- Gives a small indoor toy its grip on tables and smooth floors.
- Goes onto a plastic hub 7 mm wide. From the hub's inner side, the seat is 21.4 mm across up to a ridge, and 20 mm beyond it.
- The ridge is 22.4 mm across and lies from 2.7 to 3.9 mm. It is broken by five gaps of 3 mm.
- One turn of the wheel should carry the toy 75 to 85 mm.
- Loads: 4 N down, 3.4 N mm of torque.
- Pushed on by hand without glue, and it must stay on in play.
- No marks on the floor.
- 200,000 a year.

Grip, stretch and no glue point to an elastomer. I mould it in TPE, which needs no curing and is soft enough to strip off a core with an undercut.

At 26 mm across, one turn covers 26 x π = 82 mm. The bore follows the hub's two steps but is 0.45 mm smaller in diameter, about 2%, so the tyre sits under tension. A groove takes the hub's ridge and keeps the tyre from walking off sideways. The groove is interrupted like the ridge, and the five blocks left in it sit in the ridge's gaps. They carry the torque, so it doesn't rest on friction alone.

The tyre is as wide as the hub, 7 mm, with shoulders rounded to 1 mm. The tread has two staggered rows of 36 sipes, 0.5 mm wide and only 0.2 mm deep. Between the rows the crown stays smooth, and the mould parts there.

The part in build123d (millimetres):

```python
"""Tyre."""

from math import radians, tan
from build123d import *

DRAFT = 0.6
TYRE_D, TYRE_W, TYRE_SHOULDER, TYRE_STRETCH = 26, 7, 1, 0.45
TREADS, TREAD_W, TREAD_DEPTH, TREAD_L = 36, 0.5, 0.2, 2.9
HUB_D = 20
HUB_INNER_D = 21.4
RIDGE_D, RIDGE_Z, RIDGE_W, RIDGE_GAP = 22.4, 3.9, 1.2, 3  # under the tyre
SPOKES = 5
SLOPE = tan(radians(DRAFT))


def tyre_seat(stretch=0):
    """The half section of the hub's two seats, from the inner side out. Both are drafted from the ridge."""
    inner, outer = (HUB_INNER_D - stretch) / 2, (HUB_D - stretch) / 2
    return [(inner, 0), (inner + RIDGE_Z * SLOPE, RIDGE_Z), (outer + (TYRE_W - RIDGE_Z) * SLOPE, RIDGE_Z), (outer, TYRE_W)]


def ridge(stretch=0):
    """A broken ridge round the hub: the tyre snaps over it, and its gaps carry the torque."""
    with BuildSketch() as segments:
        Circle((RIDGE_D - stretch) / 2)
        Circle(HUB_D / 2 - 0.5, mode=Mode.SUBTRACT)
        with PolarLocations(RIDGE_D / 2, SPOKES, start_angle=180):
            Rectangle(RIDGE_D / 4, RIDGE_GAP, mode=Mode.SUBTRACT)
    return segments.sketch


with BuildPart() as tyre:
    with BuildSketch(Plane.XZ) as section:
        Polygon((TYRE_D / 2, 0), (TYRE_D / 2, TYRE_W), *tyre_seat(TYRE_STRETCH)[::-1], align=None)
        fillet(section.vertices().group_by(Axis.X)[-1], TYRE_SHOULDER)
    revolve(axis=Axis.Z)
    with BuildSketch(Plane.XY.offset(RIDGE_Z)):
        add(ridge(TYRE_STRETCH))
    extrude(amount=-RIDGE_W, mode=Mode.SUBTRACT)
    # Two staggered rows of shallow sipes run in from the shoulders
    for z, start in ((0, 0), (TYRE_W - TREAD_L, 180 / TREADS)):
        with BuildSketch(Plane.XY.offset(z)):
            with PolarLocations(TYRE_D / 2, TREADS, start_angle=start):
                Rectangle(2 * TREAD_DEPTH, TREAD_W)
        extrude(amount=TREAD_L, mode=Mode.SUBTRACT)

result = tyre.part
```
